A vacuum gripper hangs below a robot's wrist on a part that keeps the two 85 mm apart. Heights count up from the gripper's riser.

1. Riser: Ø84 outside, Ø62 bore, four M6 threads on Ø73 at 0, 90, 180 and 270°, and a Ø5 pin at 45° standing 5 mm proud.
2. Tool face at 85 mm: a Ø63 boss 10 mm high, four M6 threads on Ø50 at 45° and every 90° on, and a Ø6 pin at 90° standing 4 mm proud.
3. The riser is joined to it on the bench. The pair is then screwed to the robot with a straight key through the riser's bore.
4. The gripper's cover, with a Ø85 opening, must slide up over it at service.
5. Side force is up to 200 N, acting 313 mm below the tool face.
6. Visible, often knocked; 800 a year.

Everything must pass the cover's Ø85 opening, so the spool is Ø84 at the bottom and Ø82 at the top. Between them a Ø36 stem with a Ø22 bore is enough: 200 N × 0.298 m / 3.94 cm³ = 15 MPa, low for 6061.

The top is a cup that fits 9 mm over the tool's boss and centres on it, with a 7 mm floor under the four screws. At the bottom a 2 mm pilot enters the riser's bore. Each pin stands in a slot that points to the axis, so it sets only the angle and doesn't fight the centring.

Keys need straight ways. Ø10.5 holes run from below past the stem to the tool screws, and Ø6.6 holes through the top flange lead a key to the riser's screws. Apart from these holes and slots, it is all turned from bar. Black anodising resists scuffs.

The model, in FreeCAD:

```python
"""Spacer."""

import math
import FreeCAD as App
import Part
from FreeCAD import Vector

CLEARANCE = {2: 2.4, 2.5: 2.9, 3: 3.4, 4: 4.5, 5: 5.5, 6: 6.6, 8: 9, 10: 11, 12: 13.5}  # ISO 273 medium holes
HEAD = {3: 5.5, 4: 7, 5: 8.5, 6: 10, 8: 13, 10: 16, 12: 18}  # ISO 4762 heads


class Screws:
    """A circle of screws: thread, length, count, bolt circle and first angle."""

    def __init__(self, m, length, count, circle, start=0):
        self.m = m
        self.length = length
        self.count = count
        self.circle = circle
        self.start = start

    @property
    def angles(self):
        return [self.start + k * 360 / self.count for k in range(self.count)]

    @property
    def spots(self):
        return [polar(self.circle / 2, angle) for angle in self.angles]


def polar(radius, angle):
    return radius * math.cos(math.radians(angle)), radius * math.sin(math.radians(angle))


DOWEL_SLOT_PLAY = 2  # along the slot of a pin that only sets the angle
SLIP = 0.02  # radial play of a pilot
TOOL_BOSS = 63
TOOL_SCREWS = Screws(6, 16, 4, 50, 45)  # ISO 9409-1-50-4-M6
TOOL_DOWEL, DOWEL_SEAT = Screws(6, 10, 1, 50, 90), 4  # ISO 9409-1-50-4-M6
SPACER_LENGTH, SPACER_STEM, SPACER_BORE = 85, 36, 22
SPACER_BOTTOM, SPACER_PLATE, SPACER_SKIRT = 84, 10, 9
SPACER_STEPS = ((82, 4, 0.5), (68, 12, 3), (46, 8, 2))  # its top flange, cup and hub, down to the stem: diameter, height and chamfer
SPACER_WEB = SPACER_STEPS[0][1] + SPACER_STEPS[1][1] - SPACER_SKIRT  # the cup's floor, under the tool face
RISER_BORE = 62
RISER_PILOT = 2
RISER_SCREWS = Screws(6, 20, 4, 73, 0)  # four, down through the spacer's bottom flange into the riser
RISER_DOWEL = Screws(5, 10, 1, RISER_SCREWS.circle, 45)  # clocks the riser on the spacer's pilot
TOOL_SLOT_DEPTH, RISER_SLOT_DEPTH = DOWEL_SEAT + 0.5, RISER_DOWEL.length / 2 + 1


def broken(corners):
    """An outline of (r, z) corners; a third number chamfers that corner."""
    points = []
    for before, corner, after in zip([corners[-1], *corners], corners, [*corners[1:], corners[0]]):
        here = Vector(corner[0], 0, corner[1])
        if len(corner) == 2:
            points.append(here)
        else:
            for other in (before, after):
                along = (Vector(other[0], 0, other[1]) - here).normalize()
                points.append(here + along * corner[2])
    return points


def half_section(corners):
    """The face that a round piece is revolved from."""
    points = broken(corners)
    return Part.Face(Part.makePolygon([*points, points[0]]))


def drill(body, spots, top, diameter, depth):
    return body.cut([Part.makeCylinder(diameter / 2, depth, Vector(x, y, top - depth)) for x, y in spots])


def dowel_slot(pins, z, depth):
    """The dowel only clocks a piece: its slot points at what locates it, a pilot on the axis"""
    x, y = pins.spots[-1]
    last = Vector(x, y, z)
    along = Vector(-x, -y, 0).normalize()
    radius = (pins.m + SLIP) / 2
    side = Vector(-along.y, along.x, 0) * radius
    near = last + along * (DOWEL_SLOT_PLAY / 2)
    far = last - along * (DOWEL_SLOT_PLAY / 2)
    outline = [
        Part.Arc(near + side, near + along * radius, near - side),
        Part.LineSegment(near - side, far - side),
        Part.Arc(far - side, far - along * radius, far + side),
        Part.LineSegment(far + side, near + side),
    ]
    return Part.Face(Part.Wire([curve.toShape() for curve in outline])).extrude(Vector(0, 0, depth))


def spacer_steps():
    """From the stem up to the top flange: each step's radius, the heights of its lower and upper face, and its chamfer."""
    steps, high = [], SPACER_LENGTH + SPACER_SKIRT
    for diameter, height, edge in SPACER_STEPS:
        steps = [(diameter / 2, high - height, high, edge), *steps]
        high -= height
    return steps


def spacer_waist():
    """The outline between the rims of both flanges, from below."""
    steps = spacer_steps()
    corners = [corner for radius, low, high, edge in steps for corner in ((radius, low, edge), (radius, high))]
    return [(SPACER_BOTTOM / 2, SPACER_PLATE, 0.5), (SPACER_STEM / 2, SPACER_PLATE), (SPACER_STEM / 2, steps[0][1]), *corners[:-1]]


def spacer_outline(waist):
    bore, pilot, (rim, _, top, edge) = SPACER_BORE / 2, RISER_BORE / 2 - SLIP, spacer_steps()[-1]
    return [(bore, -RISER_PILOT), (pilot, -RISER_PILOT, 0.5), (pilot, 0), (SPACER_BOTTOM / 2, 0, 0.5), *waist,
            (rim, top, edge), (TOOL_BOSS / 2, top, 0.5), (TOOL_BOSS / 2, SPACER_LENGTH), (bore, SPACER_LENGTH)]


spool = half_section(spacer_outline(spacer_waist())).revolve(Vector(0, 0, 0), Vector(0, 0, 1), 360)
spool = drill(spool, TOOL_SCREWS.spots, SPACER_LENGTH, CLEARANCE[TOOL_SCREWS.m], SPACER_WEB)
spool = spool.cut(dowel_slot(TOOL_DOWEL, SPACER_LENGTH, -TOOL_SLOT_DEPTH))
spool = drill(spool, RISER_SCREWS.spots, SPACER_PLATE, CLEARANCE[RISER_SCREWS.m], SPACER_PLATE)
spool = spool.cut(dowel_slot(RISER_DOWEL, 0, RISER_SLOT_DEPTH))
# Ways for a straight driver: to the tool screws from below, past the hub, and to the riser's from above.
web_bottom = SPACER_LENGTH - SPACER_WEB
spool = drill(spool, TOOL_SCREWS.spots, web_bottom, HEAD[TOOL_SCREWS.m] + 0.5, RISER_PILOT + web_bottom)
spool = drill(spool, RISER_SCREWS.spots, SPACER_LENGTH + SPACER_SKIRT, CLEARANCE[RISER_SCREWS.m], SPACER_SKIRT + SPACER_WEB)

result = spool.removeSplitter()
Part.show(result)
```
